- A robot's antenna on top of a lamp that children handle. It will be bent flat and must spring back.
- Datum: the dome's crown.
- Socket in the crown: oblong along the front-to-back line, 7.1 x 5.3 at the top, 6.9 x 5.1 at the bottom, 6 deep. Its floor is 1.5 thick with a 3 mm hole, through which a 2.6 x 8 tapping screw comes from below.
- Tip: a yellow ABS ball, 12 across, with a blind bore 8 deep, 4.4 at the mouth and 4.1 at the end. Its centre lies 27.4 behind and 12 above the crown, and its bore points 94° from upright.
- Pull on the tip: 90 N. The ball must not come loose.
- 50,000 a year.

Bending flat rules out a rigid stalk, and a wire core could poke out. TPU of Shore 60 D springs back, yet is hard enough to hold a tapping screw.

- It is injection moulded with the ball already in the mould, so the stalk bonds along 7.6 mm of bore. 90 N over 101 mm² is 0.89 MPa.
- The stalk is 4.4 thick and curves back on a 13 mm radius. Where the screw hole ends inside it, 90 N gives about 7 MPa.
- An oblong neck, 7 x 5.2, fills the socket and keeps the bend pointing backward. Its end tapers to lead it in.
- The screw goes in 6.5 mm, of which 4.4 is full thread: 90 / (π x 2.6 x 4.4) = 2.5 MPa of shear.
- A foot 11 across and 1 thick covers the socket's edge.
- The tool parts along the plane of the bend, with a side pin for the screw hole.

CAD program (CadQuery, mm):

```python
"""Antenna. Its foot stands on z = 0, on the dome's crown. The TPU is of Shore 60 D: it springs back, bonds to the ABS tip and holds a tapping screw."""

from math import cos, radians, sin, tan
import cadquery as cq

DRAFT = 1
LONG_DRAFT = 0.6  # on the screw hole
SLOPE, LEAN = tan(radians(DRAFT)), tan(radians(LONG_DRAFT))
SCREW_L = 8
PILOT = 2.1
STALK_D, STALK_BEND, STALK_ANGLE, STALK_RUN, STALK_FOOT = 4.4, 13, 94, 13.5, (11, 1)
STALK_NECK, STALK_NECK_L, CROWN_FLOOR = (7, 5.2), 6, 1.5
TIP_D, TIP_SOCKET = 12, 8


def polar(r, angle, centre=(0, 0)):
    return centre[0] + r * cos(radians(angle)), centre[1] + r * sin(radians(angle))


def post(d, z0, z1, slope=SLOPE):
    """A drafted round body on the z axis: d across at z0, widening toward z1."""
    length = abs(z1 - z0)
    along = cq.Vector(0, 0, 1 if z1 > z0 else -1)
    return cq.Workplane(obj=cq.Solid.makeCone(d / 2, d / 2 + length * slope, length, cq.Vector(0, 0, z0), along))


def pilot(z0, z1):
    """The drafted hole for a tapping screw, from its mouth at z0 to its floor at z1."""
    return post(PILOT, z0, z1, -LEAN)


def oval(size, levels):
    """An oblong with round ends, along y, through levels (z, growth all round)."""
    body = cq.Workplane("XY")
    height = 0
    for z, more in levels:
        body = body.workplane(offset=z - height).slot2D(size[0] + 2 * more, size[1] + 2 * more, 90)
        height = z
    return body.loft(ruled=True)


def make_antenna_tip():
    return cq.Workplane("XY").sphere(TIP_D / 2).cut(post(STALK_D - 0.3, TIP_SOCKET - TIP_D / 2, -TIP_D / 2))


bend_middle = polar(STALK_BEND, 180 - STALK_ANGLE / 2, (STALK_BEND, 0))
bend_end = polar(STALK_BEND, 180 - STALK_ANGLE, (STALK_BEND, 0))

# the antenna tip's centre over the dome's crown; its z axis runs on along the stalk
tip_y, tip_z = polar(STALK_RUN, 90 - STALK_ANGLE, bend_end)
tip = make_antenna_tip().rotate((0, 0, 0), (1, 0, 0), -STALK_ANGLE).translate((0, tip_y, tip_z))

path = (
    cq.Workplane("YZ")
    .threePointArc(bend_middle, bend_end)
    .lineTo(*polar(STALK_RUN + TIP_SOCKET - TIP_D / 2 + 1, 90 - STALK_ANGLE, bend_end))
    .wire()
)
foot = cq.Workplane(obj=cq.Solid.makeCone(STALK_FOOT[0] / 2, STALK_FOOT[0] / 2 - 0.5, STALK_FOOT[1]))

antenna = (
    cq.Workplane("XY")
    .circle(STALK_D / 2)
    .sweep(path)
    .cut(tip)
    .union(foot)
    .union(oval(STALK_NECK, ((-STALK_NECK_L, -0.5), (1 - STALK_NECK_L, -0.1), (0, 0))))  # keyed neck with a lead-in
    .cut(pilot(-STALK_NECK_L, SCREW_L - STALK_NECK_L - CROWN_FLOOR + 0.7))
)

result = antenna
```
